Compressed air has to reach the tool of a robot through the middle of its last axis. This part turns with the tool flange and carries the air from a rotary fitting to the tool. Heights are from the tool face, inward.

- The flange has a 14 mm hole from 6 to 8.4 mm, then a recess of 20.6 mm diameter up to 10 mm, which the reducer closes.
- The tool's nipple seals with an O-ring, 7 mm inside and 11 mm outside, against this part's end at 6 mm. Nothing may stand out beyond that level.
- On the way in, the narrowest passage is a motor shaft with 13 mm bore that turns 50 times faster.
- The rotary fitting has an M5 thread, 4 mm long, and seats at 75 mm.
- 6 bar, up to 500°/s. 150 a year.

It mustn't touch the fast shaft, so the long part is 10 mm in diameter, 1.5 mm clear all round in the 13 mm bore. A 7 mm air way leaves a 1.5 mm wall, far more than 6 bar needs, but it keeps a 69 mm long tube stiff.

The foot is 14.03 mm and pressed into the flange. Its end face is flat from 7 to 13.5 mm diameter, so the O-ring bears on solid metal. Behind the foot a 20 mm collar, 1.5 mm thick, fills the recess. Once the reducer closes that, the tube can't creep inward even if the press fit lets go.

At the inner end the big bore stops short, and an M5 thread, 7 mm deep, takes the fitting; its core hole breaks into the air way.

Free-cutting brass suits this: slender turning, drilling from both ends, a clean sealing face, and no rust from damp air.

The model, in OpenSCAD:

```openscad
// J6 air tube.

$fn = 96;

WRIST = 110;  // J5 to the tool face
LEAD = 0.5;  // lead-in chamfers
PITCH = 0.8;  // M5
OUTPUT_J6 = -100;  // output face
FLANGE_RECESS = [20, 6];

// the air tube turns with the flange, and ends at the floor of the 20 mm recess in the tool face
TUBE_D = 10;
TUBE_BORE = 7;
TUBE_FOOT = 14;
TUBE_COLLAR = [20, 1.5];
TUBE_TOP = 75;

FLANGE_SEAT = WRIST + OUTPUT_J6;
COLLAR_SEAT = FLANGE_SEAT - TUBE_COLLAR[1] - 0.1;  // the collar is shut in between flange and reducer
TUBE_OUTLINE = [
    [TUBE_FOOT - 0.5, FLANGE_RECESS[1]],
    [TUBE_FOOT + 0.03, FLANGE_RECESS[1] + 0.3],
    [TUBE_FOOT + 0.03, COLLAR_SEAT],
    [TUBE_COLLAR[0], COLLAR_SEAT],
    [TUBE_COLLAR[0], COLLAR_SEAT + TUBE_COLLAR[1]],
    [TUBE_D, COLLAR_SEAT + TUBE_COLLAR[1]],
    [TUBE_D, TUBE_TOP - LEAD],
    [TUBE_D - 1, TUBE_TOP]
];
eps = 0.01;

// A turned solid from [diameter, height] points.
module spun(points) {
    rotate_extrude()
        polygon([for (p = points) [p[0] / 2, p[1]]]);
}

// Drilled hole, down from z = 0, with the cone of the drill tip below its depth.
module drill(d, depth) {
    spun([[0, eps], [d, eps], [d, -depth], [0, -depth - d / 2 * tan(20)]]);
}

// Tapped hole, down from z = 0, at its nominal diameter over the pilot hole.
module tap(d, depth, pitch) {
    translate([0, 0, -depth])
        cylinder(d = d, h = depth + eps);
    drill(d - pitch, depth + 2 * pitch + 0.2);
}

difference() {
    spun(concat([[0, FLANGE_RECESS[1]]], TUBE_OUTLINE, [[0, TUBE_TOP]]));

    // air way
    translate([0, 0, FLANGE_RECESS[1]])
        mirror([0, 0, 1])
            drill(TUBE_BORE, TUBE_TOP - FLANGE_RECESS[1] - 9);

    // swivel thread
    translate([0, 0, TUBE_TOP])
        tap(5, 7, PITCH);
}
```
